Three of these contacts carry supply, ground and signal from a sensor's circuit board to its harness plug, so 600,000 are needed a year. Measured from the axis of its 1.4 mm board hole and from the board's upper face, the plug's socket wants a blade 1.5 × 0.6 mm, centred 3.1 mm above the board, square to the hole and ending 13 mm away. On the way it passes through a moulded wall of glass-filled plastic, 2.7 to 5.2 mm from the hole's axis. The board is 1.6 mm thick and the contacts stand at 4 mm pitch. Plugging can push one contact inward with 25 N, in damp air at -40 to +105 °C.

Phosphor bronze strip of 0.6 mm gives the blade its thickness directly. I stamp and bend it, then tin it for soldering and contact.

The 25 N must not reach the solder joint. Inside the wall the strip widens to 2.4 mm for a length of 1 mm, against a neck of 1 mm behind it. Those shoulders bear on (2.4 - 1) × 0.6 = 0.84 mm², or 30 MPa, which the plastic holds. At 4 mm pitch, 1.6 mm of plastic remains between neighbours.

The tail is 1 × 0.6 mm, 1.17 mm across its corners, so it enters the 1.4 mm hole and stands 1.7 mm out behind the board for solder. The bend has an inside radius of 1.8 mm, three thicknesses, so the strip does not crack. Blade and tail both taper at the end to find their holes.

CAD program (FreeCAD, mm):

```python
"""Terminal. The origin is on the blade's underside, where the bend begins; the blade points to -x.
The board hole's axis is at x = 2.1, y = 0, and the board's upper face at z = -2.8."""

import FreeCAD as App
import Part
from FreeCAD import Vector

PIN_T = 0.6
PIN_R = 1.8
TAIL_W = 1
SHOULDER_R = 0.3
BLADE_EDGE = [(0, TAIL_W / 2), (-1.3, TAIL_W / 2), (-1.3, 1.2), (-2.3, 1.2), (-2.3, 0.75), (-10, 0.75), (-11, 0.45)]
TAIL_EDGE = [(0, -TAIL_W / 2), (3.7, -TAIL_W / 2), (4.3, -0.3)]
BLADE, TAIL = (edge + [(x, -y) for x, y in edge[::-1]] for edge in (BLADE_EDGE, TAIL_EDGE))


def polygon_face(points):
    return Part.Face(Part.makePolygon(points + points[:1]))


# Flat blade with rounded shoulders
blade = polygon_face([Vector(x, y, 0) for x, y in BLADE]).extrude(Vector(0, 0, PIN_T))
shoulders = [
    e
    for e in blade.Edges
    if e.BoundBox.ZLength > PIN_T / 2
    and (abs(e.CenterOfMass.y) > 1 or -1.5 < e.CenterOfMass.x < -1)
]
blade = blade.makeFillet(SHOULDER_R, shoulders)

# Quarter bend down from the blade
section = polygon_face([
    Vector(0, -TAIL_W / 2, 0),
    Vector(0, TAIL_W / 2, 0),
    Vector(0, TAIL_W / 2, PIN_T),
    Vector(0, -TAIL_W / 2, PIN_T),
])
bend = section.revolve(Vector(0, 0, -PIN_R), Vector(0, 1, 0), 90)

# Tail pointing down, with a tapered tip
tail = polygon_face([Vector(PIN_R, y, -PIN_R - x) for x, y in TAIL]).extrude(Vector(PIN_T, 0, 0))

result = blade.fuse(bend).fuse(tail).removeSplitter()
Part.show(result)
```
